This part is the fixed core of a drone's outrunner motor: it holds the stator and the rotor's bearings. Heights count from its underside, which stands on a 3 mm plate, 120 x 44 mm, with a 26 mm centre hole. Four M4 x 10 screws come up through the plate on a 44 mm circle, at 45 degrees to its long axis, on which the stator's pin and the phase leads lie.

The stator has a 30 mm bore and is 14 mm high, with its lower face at 8. Its windings hang 2.5 mm lower, outside 69 mm diameter. A 3 mm pin at 22 mm radius clocks it. The rotor's ring, 97 mm across, comes down to 5. The 12 mm shaft reaches from 8 up to 38, with a 1 mm shim under the rotor. Bearings are two 6901 (12 x 24 x 6).

Lift is 120 N and pulls the lower bearing upward; torque peaks at 4 N m. Cooling air and the phase leads, which need a 13 mm opening at 35 mm radius, pass through the base. Mist gets in. 800 a year.

Bearings, stator and mounting face must share one axis, so the base is turned from 6061-T6, then drilled and anodised.

A tube of 29.96 mm carries the stator with room for glue. It is 37 mm high, which puts the bearings at 8 to 14 and 31 to 37, as far apart as the shaft allows: 23 mm between centres. The upper seat is 23.99 mm, a light press with retaining compound, since some 35 K of warming opens the aluminium by 0.01 mm more than the bearing grows. The lower is 24.02 mm, so that bearing slides in after the shaft and is bonded. Its shoulder faces down and takes the 120 N.

The stator stands on a 36 mm seat at height 8. Around that, a 54 mm boss 7 mm high gives the M4 screws their full thread. The pin takes 4 N m / 22 mm = 182 N.

Outside the boss the flange is only 2 mm thick and 92 mm across, 3 mm clear of the rotor. Of its eight 13 mm holes, the phases leave by one, and the six that reach past the motor plate let air in.

The part in CadQuery (millimetres):

```python
"""Motor base."""

import math
import cadquery as cq

PHASE_R, PHASE_HOLE = 35, 13  # the opening for the phase leads: its radius from the axis, and its diameter
BASE_D, BASE_T, BASE_HUB_D, BASE_HUB_H = 92, 2, 54, 7
BASE_PCD, BASE_VENTS, BASE_VENT_D, BASE_VENT_R = 44, 8, PHASE_HOLE, PHASE_R  # four M4, and the air inlets
TUBE_D, TUBE_H, TUBE_BORE, SEAT_D = 30, 37, 21, 36
BEARING_OD = 24
BEARING_W = 6
BEARING_PRESS = 0.01
STACK_Z = 8
DOWEL_R = 22
DOWEL_D = 3
LEAD_IN, GLUE_GAP = 0.4, 0.02
UPPER_SEAT, LOWER_SEAT = BEARING_OD - BEARING_PRESS, BEARING_OD + GLUE_GAP  # the lower bearing slides in after the shaft, and is bonded
QUARTERS = ((1, -1), (1, 1), (-1, 1), (-1, -1))


def four(x, y):
    return [(sx * x, sy * y) for sx, sy in QUARTERS]


BASE_SCREWS = four(BASE_PCD / 2 / math.sqrt(2), BASE_PCD / 2 / math.sqrt(2))

upper, lower, lip = UPPER_SEAT / 2, LOWER_SEAT / 2, LEAD_IN  # seats for two 6901
tube_r = TUBE_D / 2 - GLUE_GAP
base = (
    cq.Workplane("XZ")
    .polyline([
        (lower + lip, 0), (BASE_D / 2, 0), (BASE_D / 2, BASE_T), (BASE_HUB_D / 2, BASE_T), (BASE_HUB_D / 2, BASE_HUB_H),
        (SEAT_D / 2, BASE_HUB_H), (SEAT_D / 2, STACK_Z), (tube_r, STACK_Z), (tube_r, TUBE_H - lip), (tube_r - lip, TUBE_H),
        (upper + lip, TUBE_H), (upper, TUBE_H - lip), (upper, TUBE_H - BEARING_W), (TUBE_BORE / 2, TUBE_H - BEARING_W),
        (TUBE_BORE / 2, STACK_Z + BEARING_W), (lower, STACK_Z + BEARING_W), (lower, lip)])
    .close()
    .revolve(360, (0, 0, 0), (0, 1, 0))
    .copyWorkplane(cq.Workplane("XY"))
    .pushPoints(BASE_SCREWS).circle(4 / 2).cutBlind(STACK_Z)
    .pushPoints([(DOWEL_R, 0)]).circle(DOWEL_D / 2).cutBlind(STACK_Z)
    # cooling air comes in here; the phases leave by one
    .polarArray(BASE_VENT_R, 0, 360, BASE_VENTS).circle(BASE_VENT_D / 2).cutBlind(STACK_Z)
)

result = base
```
